Connector panel in the rear wall of a bench robot's cast base.

Datum: middle of the opening's lower edge; x to the robot's right, z up.
- Opening 320 mm wide at z 0, 311.6 at its top, z 80; upper corners radius 8.
- Above it, flats 16 mm wide in the panel's inner plane, up to z 92, with M3 threads at (±110, 86).
- Floor tray at z 0: holes for M3 screws from below at x −130, 0, 130, 10 mm inside the panel's outer face.
- Fan, 60 mm square, screws on a 50 mm square, centre (−112, 42); fingers must stay out.
- Mains inlet (100, 48), body 28 × 31, M3 screws at ±19. Rocker switch (138, 30), cut-out 12.9 × 19.2.
- Interlock socket, 16 mm, (60, 20). 37-pin D-sub (−18, 30.9), screws 63.5 apart.
- Plugs are pushed and pulled by hand.
- 800 a year.

The panel has to be held at top and bottom, or plugs would push it in. Below, a 16 mm foot is bent inward and lies on the tray, with three holes for pressed-in M3 nuts. Above, two tabs 14 mm wide rise to the threads in the base; one stands almost over the mains inlet, whose plug takes up to about 50 N. The hardest push and pull, up to about 120 N, come at the 37-pin D-sub. It sits 31 mm above the foot and 18 mm from its middle screw, so the foot takes 120 × 55 / 86 = 77 N of that and the tabs 43 N.

Steel of 1.2 mm is thin enough for the snap-in switch and takes pressed-in nuts, also beside the inlet. The outline follows the opening with a 0.6 mm gap. Height from foot to tabs depends on the bend, so the tab holes are 3.8 mm for M3.

Nine upright slots, 3.5 mm wide and shaped to the fan's circle, open about 1,400 mm² and keep fingers out. The D-sub has its standard rear-mounting cut-out, 59 × 11.4 mm. Everything is laser-cut in the flat, bent once and zinc plated.

The part in CadQuery (millimetres):

```python
"""Rear panel, in the robot's frame: the brief's z 0 is z 20 here, y runs to the rear, and the panel's outer face is at y 283."""

import math
import cadquery as cq

CLEARANCE = {3: 3.4, 4: 4.5, 5: 5.5, 8: 9}
CLINCH_HOLE = {3: 4.2}
WIDE_HOLE = 3.8  # for an M3 screw whose place depends on a bend or a weld
RIM_Z = 20
DRAFT = 3
REAR_OPENING = 320
OPENING_Z = 100
OPENING_R = 8
SHEET_T, SHEET_R = 1.2, 1.2
LEAN = math.tan(math.radians(DRAFT))
DSUB = {9: (16.9, 25, 30.8), 15: (25.2, 33.3, 39.2), 37: (55.4, 63.5, 69.4)}  # inside of the male shell, screw centres, flange: D-sub sizes E, A and C
D_SHAPES = {"cut-out": (3.6, 11.4, 3.4), "male": (0.9, 9.3, 3), "male mouth": (0, 8.3, 2.6), "female": (-0.6, 7.9, 2.5), "female mouth": (-1.6, 6.9, 2)}
TRAY_T = 2
TRAY_Z = RIM_Z - TRAY_T
BOARD_T = 1.6
HIGH_STANDOFF = 25
IO_AT = (-18, 232.5)
REAR_Y, REAR_FOOT, REAR_SCREWS, REAR_SCREW_Y = 283, 16, (-130, 0, 130), 273
REAR_TABS, REAR_TAB_W, REAR_TAB_Z, REAR_TAB_TOP = (-110, 110), 14, 106, 111
FAN_AT = (-112, 62)
FAN_HOLES = [(x, z) for x in (-25, 25) for z in (-25, 25)]
INLET_AT, INLET_BODY, INLET_SCREW, SWITCH_AT, LOCK_AT = (100, 68), (28, 31), 19, (138, 50), (60, 40)
IO_SOCKET_Z = TRAY_Z + HIGH_STANDOFF + BOARD_T + 6.3


def face(x=0, z=0):
    """A workplane on the panel's outer face; it extrudes into the sheet."""
    return cq.Workplane("XZ", origin=(x, REAR_Y, z))


def opening(width, gap, bottom):
    """The corners of a notch in the base's wall, from the height bottom up."""
    half, top = width / 2 - gap, OPENING_Z - gap
    low, high = half - (bottom - RIM_Z) * LEAN, half - (top - RIM_Z) * LEAN
    return [(-low, bottom), (low, bottom), (high, top), (-high, top)]


def d_shape(pins, kind):
    """The corners and the radius of the D of a D-sub shell or of its cut-out; its sides lean by 10 degrees."""
    (grow, height, r), lean = D_SHAPES[kind], math.radians(10)
    w, h, back = (DSUB[pins][0] + grow) / 2 - r + r / math.tan(math.pi / 4 - lean / 2), height / 2, height * math.tan(lean)
    return [(-w, h), (back - w, -h), (w - back, -h), (w, h)], r


corner = SHEET_T + SHEET_R
inner_y = REAR_Y - SHEET_T

panel = (
    face()
    .polyline(opening(REAR_OPENING, 0.6, RIM_Z + corner))
    .close()
    .extrude(SHEET_T)
    .edges("|Y")
    .edges(">Z")
    .fillet(OPENING_R)
)

for x in REAR_TABS:
    root = OPENING_Z - 2
    tab = (
        face(x, (root + REAR_TAB_TOP) / 2)
        .rect(REAR_TAB_W, REAR_TAB_TOP - root)
        .extrude(SHEET_T)
        .edges("|Y")
        .edges(">Z")
        .fillet(3)
    )
    panel = panel.union(tab)

foot = (
    cq.Workplane("YZ")
    .moveTo(REAR_Y - REAR_FOOT, RIM_Z)
    .lineTo(REAR_Y - corner, RIM_Z)
    .tangentArcPoint((REAR_Y, RIM_Z + corner), relative=False)
    .lineTo(REAR_Y, RIM_Z + 2 * corner)
    .lineTo(inner_y, RIM_Z + 2 * corner)
    .lineTo(inner_y, RIM_Z + corner)
    .tangentArcPoint((REAR_Y - corner, RIM_Z + SHEET_T), relative=False)
    .lineTo(REAR_Y - REAR_FOOT, RIM_Z + SHEET_T)
    .close()
    .extrude(REAR_OPENING / 2 - 4, both=True)
)
foot_holes = (
    cq.Workplane("XY", origin=(0, 0, RIM_Z))
    .pushPoints([(x, REAR_SCREW_Y) for x in REAR_SCREWS])
    .circle(CLINCH_HOLE[3] / 2)
    .extrude(SHEET_T)
)
panel = panel.union(foot).cut(foot_holes)

tab_holes = face().pushPoints([(x, REAR_TAB_Z) for x in REAR_TABS]).circle(WIDE_HOLE / 2).extrude(SHEET_T)
panel = panel.cut(tab_holes)

panel = panel.cut(face(*FAN_AT).pushPoints(FAN_HOLES).circle(CLEARANCE[4] / 2).extrude(SHEET_T))
for k in range(-4, 5):
    slot = face(FAN_AT[0] + 6 * k, FAN_AT[1]).slot2D(2 * math.sqrt(28 ** 2 - (6 * k) ** 2), 3.5, 90).extrude(SHEET_T)
    panel = panel.cut(slot)

inlet = face(*INLET_AT).rect(INLET_BODY[0] + 0.6, INLET_BODY[1] + 0.6).extrude(SHEET_T).edges("|Y").fillet(2)
inlet_holes = face(*INLET_AT).pushPoints([(-INLET_SCREW, 0), (INLET_SCREW, 0)]).circle(CLINCH_HOLE[3] / 2).extrude(SHEET_T)
panel = panel.cut(inlet).cut(inlet_holes)

panel = panel.cut(face(*SWITCH_AT).rect(12.9, 19.2).extrude(SHEET_T))
panel = panel.cut(face(*LOCK_AT).circle(16.2 / 2).extrude(SHEET_T))

d_corners, d_radius = d_shape(37, "cut-out")
socket = face(IO_AT[0], IO_SOCKET_Z).polyline(d_corners).close().extrude(SHEET_T).edges("|Y").fillet(d_radius)
socket_holes = (
    face(IO_AT[0], IO_SOCKET_Z)
    .pushPoints([(-DSUB[37][1] / 2, 0), (DSUB[37][1] / 2, 0)])
    .circle(3.2 / 2)
    .extrude(SHEET_T)
)
panel = panel.cut(socket).cut(socket_holes)

result = panel
```
